A wire feeder rides on a robot's arm and can stand at welding voltage, while the arm must not. Two equal rails carry the feeder's tray and keep it apart from the steel plate below, at least 20 mm clear. That makes 800 rails a year.

Each rail lies under one long edge of the tray, which is 328 mm long. Two M6 screws, 300 mm apart and 14 mm from the tray's ends, come down through tray and rail into threads in the plate. Insulating bushes already part the screws from the tray.

One rail also holds a plastic guard against its outer side, by two M5 screws that reach 16 mm in. They sit 36 mm from the tray's rear end, 7 and 18 mm above the plate. The rails carry up to 12 kg, which is shaken by the arm's moves. Expect dust and some spatter.

The rail is spacer and insulator in one, so a plain plastic bar is enough. Acetal insulates, takes up hardly any moisture and can be drilled and tapped like soft metal. Wood-based or nylon bars would swell in a damp shop.

A 25 mm square bar keeps tray and plate 25 mm apart, above the 20 mm asked for. It also gives the guard's two screws room one above the other, with 7 mm from each to the nearer face. Bar of this section is sold ready-made, so the rail is only sawn to the tray's 328 mm and drilled.

Two 6.6 mm holes pass the M6 screws. The M5 threads are 18 mm deep, more than three times their diameter, because plastic threads are weak. They stand 22 mm from the nearer M6 hole.

Both rails get the guard's threads. One part number then serves either side, and the spare pair does no harm.

The part in CadQuery (millimetres):

```python
"""Feeder rail. It lies along x, with its rear end at x = -348 and its front end at x = -20.
It stands on the plate at z = 0, and the guard's threads open toward +y."""

import math
import cadquery as cq

PITCH = {3: 0.5, 4: 0.7, 5: 0.8, 6: 1, 8: 1.25, 10: 1.5, 12: 1.75, 16: 2}
TAP_DRILL = {3: 2.5, 4: 3.3, 5: 4.2, 6: 5, 8: 6.8, 10: 8.5, 12: 10.2, 16: 14}
CLEARANCE = {3: 3.4, 4: 4.5, 5: 5.5, 6: 6.6, 8: 9, 10: 11, 12: 13.5, 16: 17.5}
DRILL_POINT = 140


def tapped(d, depth):
    """The tool for a tapped hole, which enters at the origin and runs toward -y."""
    drill = TAP_DRILL[d]
    drilled_depth = depth + 2 * PITCH[d]
    tip = drilled_depth + drill / 2 / math.tan(math.radians(DRILL_POINT / 2))
    return (
        cq.Workplane("XY")
        .polyline([(0, 0), (d / 2, 0), (d / 2, -depth), (drill / 2, -depth), (drill / 2, -drilled_depth), (0, -tip)])
        .close()
        .revolve(360, (0, 0, 0), (0, 1, 0))
    )


RAIL_SIDE = 25
RAIL_ENDS = (-348, -20)
RAIL_SCREWS = [-334, -34]
GUARD_SCREWS = [(-312, 7), (-312, 18)]

part = (
    cq.Workplane("XY", origin=(RAIL_ENDS[0], 0, 0))
    .box(RAIL_ENDS[1] - RAIL_ENDS[0], RAIL_SIDE, RAIL_SIDE, centered=(False, True, False))
    .faces(">Z")
    .workplane(origin=(0, 0, RAIL_SIDE))
    .pushPoints([(x, 0) for x in RAIL_SCREWS])
    .hole(CLEARANCE[6])
)

# guard screws
for x, z in GUARD_SCREWS:
    part = part.cut(tapped(5, 18).translate((x, RAIL_SIDE / 2, z)))

result = part
```
